Between a robot's tool face and its gripper's mounting plate, this piece makes at least 35 mm of distance and gives the robot's fabric cover a smooth round seat, 110 to 120 mm across, on which an elastic hem can slide as the tool turns. The tool face has six M8 threads on a 100 mm circle, an 8 mm pin hole midway between two of them on that circle, and a 63 mm centring bore 7 mm deep; M8 screws come through the gripper's plate on the same circle, and that plate is located by two 6 mm dowels. Gripper and part weigh 18 kg, centred 300 mm out, and are moved at up to twice gravity. Build 1,500 a year, as light as is practical.

A thick ring answers all of this: the screws pass through it, and its outside is the hem's seat. I turn it from 6061-T6 tube, 116 mm outside, 50 mm inside and 40 mm long. It weighs about 0.9 kg; steel would weigh nearly three times as much.

A spigot 5 mm long enters the centring bore with 0.08 mm of play and stops short of its floor. Six 9 mm holes let one set of long screws clamp plate, ring and tool face together. The load's moment is 18 × 9.81 × 2 × 0.3 = 106 N m; across the 100 mm circle that is about 1.1 kN, small beside an M8 screw's clamping force.

The 8 mm pin hole is 11 mm deep. The two 6 mm dowel holes sit opposite each other, between screws. All three are reamed and held to 0.02 mm, so a gripper goes back where it was.

CAD program (build123d, mm):

```python
"""Gripper adapter."""

import math
from collections import namedtuple
from build123d import *

WAYS = {"+X": Vector(1, 0, 0), "-X": Vector(-1, 0, 0), "+Y": Vector(0, 1, 0), "-Y": Vector(0, -1, 0), "+Z": Vector(0, 0, 1), "-Z": Vector(0, 0, -1)}
Flat = namedtuple("Flat", "way at width height over", defaults=(12,))  # over: how much may stand above it
Seat = namedtuple("Seat", "way at d depth cored edge", defaults=(0, 0))  # cored: the hole that is there before; edge: lead-in of a fit
Recess = namedtuple("Recess", "way at d depth hub")
Holes = namedtuple("Holes", "way points d depth kind sunk fine", defaults=("plain", None, 0))  # kind: plain, tap, tap through, ream, ream to point; sunk: (d, depth), depth 0 for a countersink; fine: pitch
PITCH = {3: 0.5, 4: 0.7, 5: 0.8, 6: 1, 8: 1.25, 10: 1.5, 12: 1.75, 16: 2}
CORE = {3: 2.5, 4: 3.3, 5: 4.2, 6: 5, 8: 6.8, 10: 8.5, 12: 10.2, 16: 14}
CLEAR = {3: 3.4, 4: 4.5, 5: 5.5, 6: 6.6, 8: 9, 10: 11, 12: 13.5, 16: 17.5}
KEY = {9: (3, 3, 1.8), 10: (3, 3, 1.8), 12: (4, 4, 2.5), 15: (5, 5, 3), 17: (5, 5, 3), 24: (8, 7, 4), 30: (8, 7, 4), 32: (10, 8, 5)}  # DIN 6885 by shaft: width, height, depth in the shaft
PLAY = 0.04


def facing(way, at=(0, 0, 0)):
    """The place at a point whose z looks along way."""
    return Plane(origin=Vector(at), x_dir=(0, 1, 0) if "X" in way else (1, 0, 0), z_dir=WAYS[way]).location


def circle(way, at, d, count, start=None):
    """A bolt circle; it starts half a pitch from the face's x axis unless start is given."""
    first = 180 / count if start is None else start
    return tuple(tuple((facing(way, at) * Rot(0, 0, first + 360 * k / count) * Pos(d / 2, 0)).position) for k in range(count))


def on_face(holes, level):
    """The points of a hole pattern, carried along the holes to another face."""
    k = "XYZ".index(holes.way[1])
    return tuple((*p[:k], level, *p[k + 1:]) for p in holes.points)


Keyway = namedtuple("Keyway", "shaft start end")  # along z, on the +x side; start and end are the cutter's centres
FLANGE_T = 14
FLANGE_SKIRT = 3
TOOL_CIRCLE = 100
TOOL_PILOT = 63
TOOL_PIN = 8
TOOL_HOLES = Holes("+Z", circle("+Z", (0, 0, 0), TOOL_CIRCLE, 6, 0), 8, FLANGE_T + FLANGE_SKIRT, "tap through")
TOOL_PIN_HOLE = Holes("+Z", ((0, TOOL_CIRCLE / 2, 0),), TOOL_PIN, 10, "ream")
ADAPTER_D, ADAPTER_L = 116, 40


def outline(points, radius=0, plane=Plane.XY):
    """A face through the points, with all corners rounded, or those whose point names a radius."""
    with BuildSketch(plane) as sketch:
        with BuildLine():
            Polyline(*(p[:2] for k, p in enumerate(points) if math.dist(p[:2], points[k - 1][:2]) > 1e-6), close=True)
        make_face()
        for x, y, r in (p for p in points if len(p) == 3):
            fillet(sketch.vertices().sort_by_distance((x, y, 0))[0], r)
        if radius:
            fillet(sketch.vertices(), radius)
    return sketch.sketch


def belt(circles, plane=Plane.XY):
    """The face that a band round the circles (x, y, radius) encloses."""
    lines = []
    for a in circles:
        for b in circles:
            if (gap := math.dist(a[:2], b[:2])) > abs(a[2] - b[2]):
                angle = (math.atan2(b[1] - a[1], b[0] - a[0]) - math.acos((a[2] - b[2]) / gap)) % math.tau
                reach = lambda c: c[0] * math.cos(angle) + c[1] * math.sin(angle) + c[2]
                if all(reach(c) < reach(a) + 1e-6 for c in circles):
                    lines.append((angle, a, b))
    lines.sort()
    on = lambda c, angle: (c[0] + c[2] * math.cos(angle), c[1] + c[2] * math.sin(angle))
    with BuildSketch(plane) as sketch:
        with BuildLine():
            for (angle, a, b), (then, _, _) in zip(lines, lines[1:] + lines[:1]):
                Line(on(a, angle), on(b, angle))
                ThreePointArc(on(b, angle), on(b, angle + (then - angle) % math.tau / 2), on(b, then))
        make_face()
    return sketch.sketch


def turned(*profile):
    """The solid that a profile of (radius, z) sweeps about z."""
    with BuildPart() as part:
        revolve(outline(profile, plane=Plane.XZ), Axis.Z)
    return part.part


def stepped(outside, inside=(), edge=0.5):
    """A turned profile from steps (diameter, from z, to z) that follow each other upward, with its end edges chamfered."""
    def side(steps, way):
        points = [(d / 2, z) for d, *span in steps for z in span]
        (r0, z0), (r1, z1) = points[0], points[-1]
        return [(r0 - way * edge, z0), (r0, z0 + edge), *points[1:-1], (r1, z1 - edge), (r1 - way * edge, z1)]
    return (*side(outside, 1), *(side(inside, -1)[::-1] if inside else ((0, outside[-1][2]), (0, outside[0][1]))))


def ring(d, bore, z0, z1):
    return turned((bore / 2, z0), (d / 2, z0), (d / 2, z1), (bore / 2, z1))


def cutters(feature):
    """The solids that a machined feature takes away."""
    if isinstance(feature, Flat):
        return [facing(feature.way, feature.at) * Pos(-feature.width / 2, -feature.height / 2) * Solid.make_box(feature.width, feature.height, feature.over)]
    r, depth = feature.d / 2, feature.depth
    if isinstance(feature, Recess):
        return [facing(feature.way, feature.at) * ring(feature.d, feature.hub, -depth, 0)]
    if isinstance(feature, Seat):
        return [facing(feature.way, feature.at) * turned((0, 0), (r + feature.edge, 0), (r, -feature.edge), (r, -depth), (0, -depth))]
    mouth = [(feature.sunk[0] / 2, 0), (feature.sunk[0] / 2, -feature.sunk[1]), (r, -feature.sunk[1] or r - feature.sunk[0] / 2)] if feature.sunk else [(r, 0)]
    floor = [(0, -depth - r * math.tan(math.radians(31)) * (feature.kind == "ream to point"))]
    if feature.kind == "tap":
        core, deep = CORE[feature.d] / 2, depth + 2 * PITCH[feature.d]
        floor = [(core, -depth), (core, -deep), (0, -deep - core * math.tan(math.radians(20)))]
    tool = turned((0, 0), *mouth, (r, -depth), *floor)
    return [facing(feature.way, p) * tool for p in feature.points]


def keyway(slot):
    """The keyway of a shaft, DIN 6885."""
    w, _, deep = KEY[slot.shaft]
    with BuildPart() as part:
        extrude(belt([(0, slot.start, w / 2), (0, slot.end, w / 2)], Plane.YZ.offset(slot.shaft / 2 - deep)), deep + 1, (1, 0, 0))
    return part.part


def machined(profile, *features):
    """A turned piece with holes or keyways."""
    with BuildPart() as part:
        add(turned(*profile))
        for feature in features:
            add(keyway(feature) if isinstance(feature, Keyway) else cutters(feature), mode=Mode.SUBTRACT)
    return part.part


ADAPTER_BORE, ADAPTER_DOWEL = 50, 6
GRIPPER_ADAPTER = stepped([(TOOL_PILOT - 2 * PLAY, -5, 0), (ADAPTER_D, 0, ADAPTER_L)], [(ADAPTER_BORE, -5, ADAPTER_L)])
ADAPTER_CUTS = (Holes("-Z", on_face(TOOL_HOLES, 0), CLEAR[8], ADAPTER_L), ADAPTER_PIN_HOLE := Holes("-Z", TOOL_PIN_HOLE.points, TOOL_PIN, 11, "ream"),
                ADAPTER_DOWELS := Holes("+Z", circle("+Z", (0, 0, ADAPTER_L), TOOL_CIRCLE, 2, 30), ADAPTER_DOWEL, 10, "ream"))

result = machined(GRIPPER_ADAPTER, *ADAPTER_CUTS)
```
